The pump casing on top of a pool robot needs its upper half. It closes the chamber, guides the jet and keeps fingers out: a 12 mm test finger must not get from the mouth to the impeller.

Zero is the joint with the lower half. That half has a round chamber of 53 mm outside radius and a spout 18 mm wide inside, skewed by 9°, which ends 78 mm from the axis. Its walls are 2.5 mm and its floor lies 12 mm below zero. A tongue, 1.2 mm high and 1.1 mm wide, stands on the joint 1.4 mm in from the outside. Four bosses for 2.9 x 9.5 mm thread-forming screws sit at radius 56.2, at 5, 135, 215 and 290°. The angles run anticlockwise, seen from above, with the middle of the mouth at 90°; the jet points to 81°. A straight flank leaves the chamber as a tangent at 51° and meets the spout in a corner, rounded by 10 mm on the outside; the spout's other corner with the chamber is rounded by 8 mm. The pump's shaft ends 13 mm above zero.

For charging, the robot lies on this part with 30 N, perhaps with a stone under its middle. The owner wants to watch the impeller. 50,000 a year.

A clear casing that bears the robot's weight means polycarbonate, from a polished mould whose core runs out through the mouth.

The roof is 2.5 mm thick with its underside at 14.5 mm, so 1.5 mm stays above the shaft. With 30 N on a stone in the middle, a plain disc would sink by 0.5 x 30 x 50.5² / (2300 x 2.5³) = 1.1 mm and still miss the shaft. A ring sunk 1.2 mm into the roof stiffens it further without thickening it.

A vane, 2.2 mm thick, hangs in the spout and reaches 3 mm below the joint. It leaves 7.9 mm on either side and 9 mm below. The largest disc that passes at its corner is about 10 mm, so the test finger stops there. The vane also straightens the jet.

A rebate takes the tongue with 0.15 mm of play at its outer side. Four lugs, 3 mm thick, leave the screws 6.5 mm of thread in the bosses. The outer edge is rounded by 7 mm.

The model, in FreeCAD:

```python
"""Head top. Here z is the height above the pool's floor, so the joint with the lower half, the brief's zero, lies at z = 158."""

import math

import FreeCAD as App
import Part
from FreeCAD import Vector

HEIGHT = 175
DRAFT = 0.6
SLOPE = math.tan(math.radians(DRAFT))
CLEAR = 3.2
BOSS = 6.6
HEAD_R = 53
HEAD_WALL = 2.5
HEAD_SPLIT = 158
MOUTH_Y, MOUTH_W, JET_SKEW = 78, 18, 9  # the skewed jet passes the head's axis at 12, and turns the head the same way as the swirl
HEAD_SCREW_R, HEAD_SCREWS, LUG_T = 56.2, (5, 135, 215, 290), 3
UP = Vector(0, 0, 1)


def revolved(points):
    """A closed outline through (radius, z) points, turned about the upright axis."""
    outline = [Vector(u, 0, v) for u, v in points]
    return Part.Face(Part.makePolygon(outline + outline[:1])).revolve(Vector(0, 0, 0), UP, 360)


def circle_of(radius, angles):
    return [(radius * math.cos(math.radians(a)), radius * math.sin(math.radians(a))) for a in angles]


def block(xs, ys, z0, z1):
    """A rib, pad or pocket that spans xs and ys at z0 and narrows by the draft toward z1."""
    rims = []
    for z, e in ((z0, 0), (z1, abs(z1 - z0) * SLOPE)):
        corners = [Vector(xs[0] + e, ys[0] + e, z), Vector(xs[1] - e, ys[0] + e, z), Vector(xs[1] - e, ys[1] - e, z), Vector(xs[0] + e, ys[1] - e, z)]
        rims.append(Part.makePolygon(corners + corners[:1]))
    return Part.makeLoft(rims, True, True)


def span(width, middle=0):
    return middle - width / 2, middle + width / 2


HEAD_PLACES = circle_of(HEAD_SCREW_R, HEAD_SCREWS)
SPOUT = App.Placement(Vector(0, MOUTH_Y, 0), App.Rotation(UP, -JET_SKEW))  # the middle of the mouth, with y along the jet


def head_plan(inset, z=HEAD_SPLIT):
    """The pump chamber and its skewed spout, which is drawn on past the mouth."""
    r, lean = HEAD_R - inset, 60  # of the flank that leads the swirl out
    left, right = span(MOUTH_W + 2 * (HEAD_WALL - inset), -MOUTH_Y * math.sin(math.radians(JET_SKEW)))
    end = MOUTH_Y + 30 - inset
    skew = App.Rotation(UP, -JET_SKEW)

    def at(x, y):
        return skew.multVec(Vector(x, y, z))

    def arc(x, y, radius, start, stop):
        return Part.Arc(*[at(x + u, y + v) for u, v in circle_of(radius, (start, (start + stop) / 2, stop))]).toShape()

    # centres of the roundings at the tongue and at the knee
    tongue_r, knee_r = 8 + inset, 10 + inset
    tongue_x = left - tongue_r
    tongue_y = math.sqrt((r + tongue_r) ** 2 - tongue_x ** 2)
    tongue_angle = math.degrees(math.atan2(tongue_y, tongue_x))
    knee_x = right + knee_r
    knee_y = (r + knee_r - knee_x * math.cos(math.radians(lean))) / math.sin(math.radians(lean))

    touch = circle_of(r, [lean])[0]
    u, v = circle_of(knee_r, [lean + 180])[0]
    return Part.Wire([
        Part.LineSegment(at(*touch), at(knee_x + u, knee_y + v)).toShape(),
        arc(knee_x, knee_y, knee_r, lean + 180, 180),
        Part.LineSegment(at(right, knee_y), at(right, end)).toShape(),
        Part.LineSegment(at(right, end), at(left, end)).toShape(),
        Part.LineSegment(at(left, end), at(left, tongue_y)).toShape(),
        arc(tongue_x, tongue_y, tongue_r, 0, tongue_angle - 180),
        arc(0, 0, r, tongue_angle, lean + 360),
    ])


def head_half(inset, end, edge):
    """The head's outside, or the room in it, from the split to the height end."""
    lean = (end - HEAD_SPLIT) * math.tan(math.radians(1))
    half = Part.makeLoft([head_plan(inset), head_plan(inset + lean, end)], True, True)
    return half.makeFillet(edge, [e for e in half.Edges if e.CenterOfMass.z > end - 0.01])


def make_head_top():
    w = HEAD_WALL
    lug = block((HEAD_R - 2, HEAD_SCREW_R), span(BOSS - 0.4), HEAD_SPLIT, HEAD_SPLIT + LUG_T)
    lugs = [lug.rotated(Vector(0, 0, 0), UP, angle) for angle in HEAD_SCREWS]
    boss_r = (BOSS + 0.4) / 2
    bosses = [Part.makeCone(boss_r, boss_r - LUG_T * SLOPE, LUG_T, Vector(x, y, HEAD_SPLIT)) for x, y in HEAD_PLACES]
    head = head_half(0, HEIGHT, 7).multiFuse(lugs + bosses).removeSplitter()
    for x, y in HEAD_PLACES:
        head = head.cut(Part.makeCylinder(CLEAR / 2, LUG_T, Vector(x, y, HEAD_SPLIT)))

    head = head.cut(head_half(w, HEIGHT - w, 7 - w))
    head = head.cut(Part.Face(head_plan(1.25)).extrude(Vector(0, 0, 1.4)))  # rebate

    # a vane straightens the jet and keeps fingers from the impeller
    vane = block(span(2.2), (-14, -2.5), HEIGHT - w + 1, HEAD_SPLIT - 3)
    head = head.fuse(vane.transformed(SPOUT.toMatrix())).removeSplitter()

    # the mouth's face leans by the draft
    low, high = HEAD_SPLIT - 10, HEIGHT + 10
    mouth = [Vector(-60, MOUTH_Y + 0.13 - (z - HEAD_SPLIT) * SLOPE, z) for z in (low, high)]
    mouth += [Vector(-60, MOUTH_Y + 50, high), Vector(-60, MOUTH_Y + 50, low)]
    head = head.cut(Part.Face(Part.makePolygon(mouth + mouth[:1])).extrude(Vector(120, 0, 0)))

    # a sunk ring stiffens the roof
    head = head.fuse(revolved([(9, HEIGHT - 1), (10, HEIGHT - w - 1.2), (27, HEIGHT - w - 1.2), (28, HEIGHT - 1)])).removeSplitter()
    head = head.cut(revolved([(11, HEIGHT), (12, HEIGHT - 1.2), (25, HEIGHT - 1.2), (26, HEIGHT)]))
    return head.removeSplitter()


result = make_head_top()
Part.show(result)
```
